This piece holds a small motor down on its mount inside a fan, stops it turning, and keeps its leads away from the blades.

Take the motor's front face as zero, forwards positive, y up.
- Motor: 20 mm round, with flats facing up and down, 15.0 to 15.4 mm apart. Front edge 0.8 mm round. The bearing nose is 6 mm wide and 1.6 mm long. Foam pushes the motor forward.
- Mount: a flat rim of 37 mm diameter at −20.4 mm, with two bosses for 2 mm screws at x ±15.3 mm.
- Two 1 mm leads leave the rim at the bottom and run down behind the blades to a radius of 34 mm.
- The rotor's hub turns round the motor from −8 mm forward. Its inside is 26.6 mm wide there and 25.9 mm at its front wall, at 3.8 mm. The blades stay ahead of −8.4 mm.

The torque is a few N mm. The motor runs warm. 200,000 a year.

A cup with the motor's own section does the holding. Its flats stop the can turning, and its end wall is the stop that the foam pushes the motor against. The room is 15.6 mm over the flats at the front, so a 15.4 mm can still enters.

The wall is 1.4 mm. That keeps the cup under 24 mm across and 1.4 mm clear of the turning hub. The bends are rounded 0.7 mm inside and 2.1 mm outside, so the wall stays even and the can's 0.8 mm edge still seats.

The cup stands on a 37 mm flange that closes the mount's rim and takes the two screws. From the flange a strip runs down over the leads, widening from 8 to 14 mm at a radius of 34 mm. A rib up to 3 mm high stiffens it and stays well behind the blades.

It is moulded in ABS, with draft along the cup.

The part in FreeCAD (millimetres):

```python
"""Motor cover. Z points forward and Y up; the motor's front face, the brief's zero, is at Z = 4."""

import FreeCAD as App
import Part
from FreeCAD import Vector
from math import atan2, degrees, radians, sqrt, tan

THIN = 1.4
LEAST_DRAFT = 0.6
PLAY = 0.15
DISC_R, DISC_RIM = 18.5, -16.4
MOTOR_D = 20
MOTOR_FLATS = 15
MOTOR_Z = 4
NOSE_D = 6
MOTOR_PLAY = 0.3
COVER_SCREW_X, STRIP_R = 15.3, 34
COVER_ROUND, COVER_CORNER = THIN / 2, 1.2  # inside the cover's bends; beside its flats
CLEAR_D = 2.3
COVER_SCREWS = [(side * COVER_SCREW_X, 0) for side in (-1, 1)]


def lean(height, angle=LEAST_DRAFT):
    """How far a drafted wall leans over its height."""
    return abs(height) * tan(radians(angle))


def can_outline(z, grow, corner):
    """The section of the motor: round, with two flats and rounded corners."""
    r = MOTOR_D / 2 + grow
    flat = MOTOR_FLATS / 2 + grow
    # Centre of a corner's arc, and the angle where that arc meets the round
    y = flat - corner
    x = sqrt((r - corner) ** 2 - y**2)
    a = degrees(atan2(y, x))

    def arc(cx, cy, radius, start, end):
        return Part.makeCircle(radius, Vector(cx, cy, z), Vector(0, 0, 1), start, end)

    return Part.Wire([
        Part.makeLine(Vector(-x, -flat, z), Vector(x, -flat, z)),
        arc(x, -y, corner, 270, 360 - a),
        arc(0, 0, r, 360 - a, 360 + a),
        arc(x, y, corner, a, 90),
        Part.makeLine(Vector(x, flat, z), Vector(-x, flat, z)),
        arc(-x, y, corner, 90, 180 - a),
        arc(0, 0, r, 180 - a, 180 + a),
        arc(-x, -y, corner, 180 + a, 270),
    ])


def face_at(shape, z):
    """The level face at height z."""
    return next(f for f in shape.Faces if abs(f.CenterOfMass.z - z) < 1e-4)


def inner_edges(shape, z):
    """The edges of the opening in the level face at height z."""
    return min(face_at(shape, z).Wires, key=lambda w: w.BoundBox.DiagonalLength).Edges


def cover_cup(grow=0):
    """The motor's room in its cover, rounded all over and grown into the wall."""
    top = MOTOR_Z + grow
    wide = MOTOR_PLAY + lean(MOTOR_Z - DISC_RIM) + grow
    corner = COVER_CORNER + grow
    draft = lean(top - DISC_RIM)
    cup = Part.makeLoft(
        [can_outline(DISC_RIM, wide, corner), can_outline(top, wide - draft, corner - draft)],
        True,  # solid
        True,  # ruled
    )
    return cup.makeFillet(COVER_ROUND + grow, face_at(cup, top).Edges)


def prism(points, direction):
    """A closed polygon, extruded."""
    return Part.Face(Part.makePolygon(points + points[:1])).extrude(direction)


face = DISC_RIM + THIN
disc = Part.makeCylinder(DISC_R, THIN, Vector(0, 0, DISC_RIM))
strip = prism(  # strip over the wires
    [
        Vector(x, y, DISC_RIM)
        for x, y in [(-4, -DISC_R + 2), (-7, -STRIP_R), (7, -STRIP_R), (4, -DISC_R + 2)]
    ],
    Vector(0, 0, THIN),
)
rib = prism(  # rib along the strip
    [
        Vector(-0.6, y, z)
        for y, z in [
            (0, face),
            (0, face + 3),
            (-DISC_R, face + 3),
            (1 - STRIP_R, face + 0.8),
            (1 - STRIP_R, face),
        ]
    ],
    Vector(2 * 0.6, 0, 0),
)
cover = disc.fuse([strip, rib, cover_cup(THIN)]).removeSplitter()

# Round the foot of cup and rib, and the cup's mouth with one wall more
cover = cover.makeFillet(COVER_ROUND, inner_edges(cover, face))
cover = cover.cut(cover_cup())
cover = cover.makeFillet(COVER_ROUND + THIN, inner_edges(cover, DISC_RIM))

screw_holes = [
    Part.makeCylinder(CLEAR_D / 2, THIN, Vector(x, y, DISC_RIM)) for x, y in COVER_SCREWS
]
nose_hole = Part.makeCylinder(NOSE_D / 2 + PLAY, MOTOR_Z + THIN)

result = cover.cut(screw_holes + [nose_hole])
Part.show(result)
```
